In a robot's wrist this part carries drive from a belt pulley to a mitre gear, at up to 6,000 rpm and a peak of 0.61 N m. Along its axis, from the point where the gears' axes cross, it meets the gear (bore 8 mm, from 8 to 24 mm, set screw at 17), two 8 x 16 x 5 mm ball bearings at 24 to 29 and 46 to 51, an 8 mm lip seal at 30 to 34, and the pulley (bore 8 mm, from 53.2 to 61.8, set screw at 57.5). The mating gear's shaft ends 9 mm from the crossing point. Gear and bearings must have no end play, grease lies on the gear's side, and 1,500 wrists are built yearly.

All the neighbours have 8 mm bores, and strength is no issue: even across the flats, 16 × 610 / (π × 7.5³) = 7 MPa in torsion. The shaft is 53 mm long, from 9 to 62 mm.

Its one collar, 10.5 mm across and 2 mm wide, bears on the outer bearing's inner ring at 51 mm. The gear's hub bears on the other bearing, so setting the gear takes up the end play without a nut or circlip.

Both running lengths are 7.995 mm, a sliding fit that lets bearings and gear go on by hand.

Each set screw gets a flat 0.5 mm deep. The gear's flat stops at 21 mm, short of the bearing and the seal, which need a full round. But the collar lets the seal go on only over the gear's end, where a flat that ended in a square step 0.5 mm high could cut the lip. So this flat runs out at 20°, from 21 to 22.4 mm, still short of the bearing at 24. Grinding leaves the edges of the flat and of the end's chamfer sharp, as the model shows them, so they are then rounded to about 0.2 mm with fine abrasive.

The shaft is turned from C45, then hardened and ground, because the seal's lip rubs on it at 2.5 m/s.

The model, in build123d:

```python
"""Cross shaft. z = 0 is its gear end, 9 mm from the point where the gears' axes cross; +z runs toward the pulley."""

from collections import namedtuple
from functools import cache
from build123d import *

LEAD_IN = 0.5
PILOT = 2
SLIP = 0.03
Reducer = namedtuple("Reducer", "series kind size ratio torque od flange pcd n m body depth outz outd opcd on om pin shaft end grams")
REDUCER = {
    "J1": Reducer("high-torque", "hollow", 32, 80, 153, 147, 11, 132, 12, 5, 115, 32.5, 25, 97, 72, 12, 5, 5, 36, 39.5, 4200),
    "J2": Reducer("high-torque", "motor shaft", 32, 100, 178, 147, 11, 132, 12, 5, 115, 16, 35, 97, 72, 12, 5, 5, 19, 16, 3800),
    "J3": Reducer("high-torque", "input shaft", 25, 80, 82, 110, 8, 101, 12, 4, 90, 0, 46, 76, 57, 12, 4, 4, 14, 15.5, 2000),
    "J4": Reducer("high-torque", "hollow", 20, 50, 33, 95, 8, 84, 12, 3, 74, 25.5, 19, 62, 46, 8, 4, 4, 21, 31.5, 1330),
    "J5": Reducer("flat", "input shaft", 20, 80, 24, 70, 7, 64, 8, 3, 58, 0, 29, 48, 34, 8, 5, 4, 8, 12, 650),
    "J6": Reducer("high-torque", "input shaft", 14, 50, 7, 73, 7, 65, 8, 3, 56, 18, 14, 52, 47, 6, 3, 3, 8, 49, 520),
}
R1, R2, R3, R4, R5, R6 = REDUCER.values()
HOLLOW_END = {"J1": (54, 45, 4), "J4": (34, 27.5, 3)}  # input end: diameter, bolt circle, thread
Motor = namedtuple("Motor", "name watts frame flange pilot pcd m shaft reach stator brake encoder grams")
M750 = Motor("750 W motor", 750, 80, 8, 70, 90, 6, 19, 35, 62, 28, 38, 3000)
BEARING = {"J2": (100, 125, 13), "J3": (60, 78, 10), "J5": (35, 47, 7), "Shaft": (8, 16, 5)}
PRESS, FLOAT = 0.02, 0.5  # how tight a bearing ring or dowel sits; how far a support bearing may move along its seat
SEAL_WIDTH = 7
SEAL = {"J2": (105, BEARING["J2"][1], SEAL_WIDTH), "J3": (65, BEARING["J3"][1], SEAL_WIDTH), "Motor": (M750.shaft, 35, SEAL_WIDTH), "Shaft": (BEARING["Shaft"][0], 14, 4)}
HUB = 176
HUB_THICK = 12
J2_TRUNNION = (130, 6, 117, 105, 87)  # flange, its thickness, bolt circle, spigot, seat
FORK_SEAT = 88
J3_TRUNNION = (104, 4, 92, 80, FORK_SEAT)
SLEEVE_FLANGE = 56.5
SLEEVE_SPIGOT = 44
TOOL_SPIGOT = 40
TOOL_RECESS = 20
TURNED = {
    "J2 hub": ([(HUB - 4 * SLIP, HUB_THICK)], [(R2.outd, PILOT), (0, HUB_THICK)]),
    "J2 motor adapter": ([(80 - SLIP, PILOT), (112, 12)], [(M750.pilot, 12)]),
    "J2 trunnion": ([(J2_TRUNNION[0], J2_TRUNNION[1]), (J2_TRUNNION[3] - SLIP, 24 - FLOAT), (BEARING["J2"][0] - SLIP, 37)], [(92, 37)]),
    "J3 trunnion": ([(J3_TRUNNION[0], J3_TRUNNION[1]), (J3_TRUNNION[3] - SLIP, 12), (SEAL["J3"][0] - SLIP, 21 - FLOAT), (BEARING["J3"][0] - SLIP, 31)], [(52, 31)]),
    "Wrist sleeve": ([(SLEEVE_SPIGOT - SLIP, 7), (SLEEVE_FLANGE, 11), (39, 15 - FLOAT), (BEARING["J5"][0] - SLIP, 27)], [(16 - PRESS / 2, 5), (SEAL["Shaft"][1], 10), (13, 22), (16 - PRESS / 2, 27)]),
    "J5 bearing holder": ([(R5.body - SLIP, 5), (R5.od, 5 + R5.flange)], [(BEARING["J5"][1] - 2 * PRESS, BEARING["J5"][2]), (43, 5 + R5.flange)]),
    "Cross shaft": ([(8 - PRESS / 4, 42), (10.5, 44), (8 - PRESS / 4, 53)], []),
    "Tool flange": ([(58, 9), (TOOL_SPIGOT - 0.02, 15)], [(R6.outd, PILOT), (12, 9), (TOOL_RECESS, 15)]),
    "J1 pulley": ([(62.8, 12.5), (57.6, 16.5)], [(R1.shaft, 14.5), (HOLLOW_END["J1"][0], 16.5)]),
    "J4 pulley": ([(50.1, 10), (40, 14)], [(R4.shaft, 12), (HOLLOW_END["J4"][0], 14)]),
}
SHAFT_FLATS, FLAT_DEPTH, KEY = [(0, 12), (45, 53)], 0.5, {14: (5, 2), 19: (6, 2.5)}  # keys: width, height over the shaft
RUN_OUT = 20  # the slope on which the gear's flat ends, in degrees: the seal's lip slides up it
CUT = Mode.SUBTRACT


def block(x, y, z, mode=Mode.ADD):
    """A box between two values on each axis."""
    with Locations((sum(x) / 2, sum(y) / 2, sum(z) / 2)):
        Box(*(abs(b - a) for a, b in (x, y, z)), mode=mode)


def contour(steps, inside=False, start=0):
    """Radius and height along turned steps, with a chamfer on each outer corner."""
    points, sign = [], -1 if inside else 1
    for k, (d, stop) in enumerate(steps):
        near = [steps[j][0] if 0 <= j < len(steps) else None for j in (k - 1, k + 1)]
        for z, way, other in zip((start, stop), (1, -1), near):
            broken = d and (other is None or sign * (d - other) > 3 * LEAD_IN)
            points += [(d / 2 - sign * LEAD_IN, z), (d / 2, z + way * LEAD_IN)][::way] if broken else [(d / 2, z)]
        start = stop
    return points


def revolved(points, plane=Plane.XZ, axis=Axis.Z, mode=Mode.ADD):
    with BuildSketch(plane) as sketch:
        with BuildLine():
            Polyline(*points, close=True)
        make_face()
    revolve(sketch.sketch, axis, mode=mode)


def turned(outside, inside=(), start=0):
    revolved(contour(outside, False, start) + contour(inside or [(0, outside[-1][1])], True, start)[::-1])


def lathe_work(name):
    turned(*TURNED[name])


def drive_face(d, start, stop):
    """A key on the larger shafts, a flat on the smaller; both look along +x."""
    if d in KEY:
        block((0, d / 2 + KEY[d][1]), (-KEY[d][0] / 2, KEY[d][0] / 2), (start, stop))
    else:
        block((d / 2 - FLAT_DEPTH, d), (-d, d), (start, stop), CUT)


@cache
def make_cross_shaft():
    with BuildPart() as shaft:
        lathe_work("Cross shaft")
        for flat in SHAFT_FLATS:
            drive_face(BEARING["Shaft"][0], *flat)
        d = BEARING["Shaft"][0]
        with Locations(Pos(d / 2 - FLAT_DEPTH, 0, SHAFT_FLATS[0][1]) * Rot(0, RUN_OUT, 0)):  # edges that the lip passes are rounded after grinding
            Box(d, d, d, align=(Align.MIN, Align.CENTER, Align.MIN), mode=CUT)
    return shaft.part


result = make_cross_shaft()
```
